Where an ROV's optical tether enters the stern panel, a snag on the loose end must load the panel and never the connector inside. Two identical pieces per vehicle shall grip the tether there; design that piece. 80 a year.

- Tether: 6 mm across. Its 17 mm plug is already on and has to pass the panel first.
- Grip sleeve: slit rubber, 6 mm bore, 10 mm outside, 18 mm long.
- Panel: 10 mm thick, with a 20 mm hole and M4 threads 16 mm to either side of its centre.
- Pull: 200 N straight out of the panel.
- A 20 mm cross bar passes outside, 18 mm from the panel, its underside 17 mm above the tether's axis. The tether turns up behind the bar.
- The fibre must not be crushed or sharply bent.
- The grip should stay on the tether when it is taken off the panel.
- Fresh and salt water, hand tools.

Since the plug has to go through first, the grip is split and closes round the tether afterwards. Each half has one clearance hole and one insert for the M3 cross screws, so a single shape serves both sides. Sintered PA12 makes the ribbed seat without a mould.

The seat is 12 mm across. Three ribs narrow it to 9.4 mm and squeeze the rubber's 2 mm wall by 15%. The rubber bulges into the room between them, so the halves meet face to face and the screws cannot crush the fibre. But this squeeze alone does not hold the pull. The ribs press with about 1.2 MPa (15% of some 8 MPa, for rubber held this thin) on 3 x 3.5 x 19 = 200 mm2 of tether, and at a wet friction of 0.4 it slips at 1.2 x 200 x 0.4 = 96 N, half of the 200 N. So the sleeve is also bonded to the tether's jacket along its whole 18 mm, where 200 N is 200 / 339 = 0.6 MPa, with a flexible adhesive that suits both, on roughened and primed faces. The sleeve stays in its seat: the ribs hold 96 N of the pull, and the seat's outer end takes the other 104 N on 40 mm2 of rubber, at 2.6 MPa. The bond still has to be proved wet at 200 N, in the closed clamp.

Both mouths are flared. The inner one has only slack behind it, and a straight cone 1 mm deep will do. At the outer one a cone 2 mm deep would not: a tail pulled up round the bar would turn by about 40° over its edges, which is a sharp bend. So that mouth is rounded to a 10 mm radius, as large as the bar's, over its last 7 mm. From there the tail turns by about 44°, which is just what the round gives.

A half-round spigot, 8 mm long, sits in the panel's hole. An ear on each half takes one M4 screw. With 100 N on each, 8 mm from the block, the 12 x 5 mm ear sees 800 / 50 = 16 MPa. The rounded mouth makes the block stand 21 mm out, 3 mm past the bar's near side. It reaches 13 mm above the tether, and so passes 4 mm under the bar.

The model, in build123d:

```python
"""Tether clamp. One of two like halves, which two cross screws shut round the liner. They stay on the tether; the spigot sits in the stern panel, and each ear takes a screw.

z = 0 is the panel's outer face, and z points out of it along the tether's axis; x runs level to the ear, y upright.
"""

from build123d import *

SIDES = (1, -1)  # the cross screws lie above and below the tether
CLEAR = {2.5: 2.9, 3: 3.4, 4: 4.5, 5: 5.5}  # ISO 273 clearance holes
TETHER_HOLE_D = 20
CORD_BLOCK, CORD_SPIGOT, CORD_EAR, CORD_MOUNT_X, CORD_SCREW = (8, 26, 21), 8, (12, 5), 16, (9, 9)  # each half of the tether's clamp
CORD_MOUTH_R, CORD_MOUTH_L = 10, 7  # the outer mouth's round, over which the tail turns up to the bar
LINER_D, LINER_Z, LINER_SQUEEZE = 10, (-5, 13), 0.3  # its rubber liner, bonded to the tether, gives 15% of its wall when the halves meet
LINER_SEAT_D, LINER_RIBS, LINER_RIB_W = 12, (-3, 2.5, 8), 3.5  # three ribs squeeze the liner, which bulges into the room between them
TETHER_D = 6


def turned(profile):
    """A solid of revolution about z from (r, z) corners."""
    with BuildPart() as part:
        with BuildSketch(Plane.XZ):
            Polygon(*profile, align=None)
        revolve(axis=Axis.Z)
    return part.part


def rod(at, along, d, length):
    """A round bar or bore from a point along a direction."""
    return Solid.make_cylinder(d / 2, length, Plane(origin=at, z_dir=along))


(thick, width, high), (ear, ear_t), (y, z) = CORD_BLOCK, CORD_EAR, CORD_SCREW
spigot, lip, seat, crest = TETHER_HOLE_D / 2 - 0.2, TETHER_D / 2 + 0.5, LINER_SEAT_D / 2, LINER_D / 2 - LINER_SQUEEZE
ribs = [corner for at in LINER_RIBS for corner in ((seat, at), (crest, at), (crest, at + LINER_RIB_W), (seat, at + LINER_RIB_W))]
with BuildPart() as half:
    with BuildSketch():
        RectangleRounded(2 * thick, width, 1.5)
    extrude(amount=high)
    with BuildSketch():
        SlotCenterToCenter(2 * CORD_MOUNT_X, ear)
    extrude(amount=ear_t)
    add(turned([(0, -CORD_SPIGOT), (spigot - 1, -CORD_SPIGOT), (spigot, 1 - CORD_SPIGOT), (spigot, 0), (0, 0)]))
    add(turned([(0, -CORD_SPIGOT), (lip + 1, -CORD_SPIGOT), (lip, 1 - CORD_SPIGOT), (lip, LINER_Z[0]), (seat, LINER_Z[0]), *ribs, (seat, LINER_Z[1]), (lip, LINER_Z[1]),
                (lip, high - CORD_MOUTH_L), (0, high - CORD_MOUTH_L)]), mode=Mode.SUBTRACT)
    with BuildSketch(Plane.XZ):  # the outer mouth
        with Locations((0, high - CORD_MOUTH_L)):
            Rectangle(thick, CORD_MOUTH_L, align=(Align.MIN, Align.MIN))
        with Locations((lip + CORD_MOUTH_R, high - CORD_MOUTH_L)):
            Circle(CORD_MOUTH_R, mode=Mode.SUBTRACT)
    revolve(axis=Axis.Z, mode=Mode.SUBTRACT)
    split(bisect_by=Plane.YZ)
    with Locations((CORD_MOUNT_X, 0)):
        Hole(CLEAR[4] / 2)
    for side in SIDES:
        add(rod((0, side * y, z), (1, 0, 0), CLEAR[3], thick), mode=Mode.SUBTRACT)
    add(rod((thick, -y, z), (-1, 0, 0), 4, 6), mode=Mode.SUBTRACT)  # for an insert

result = half.part
```
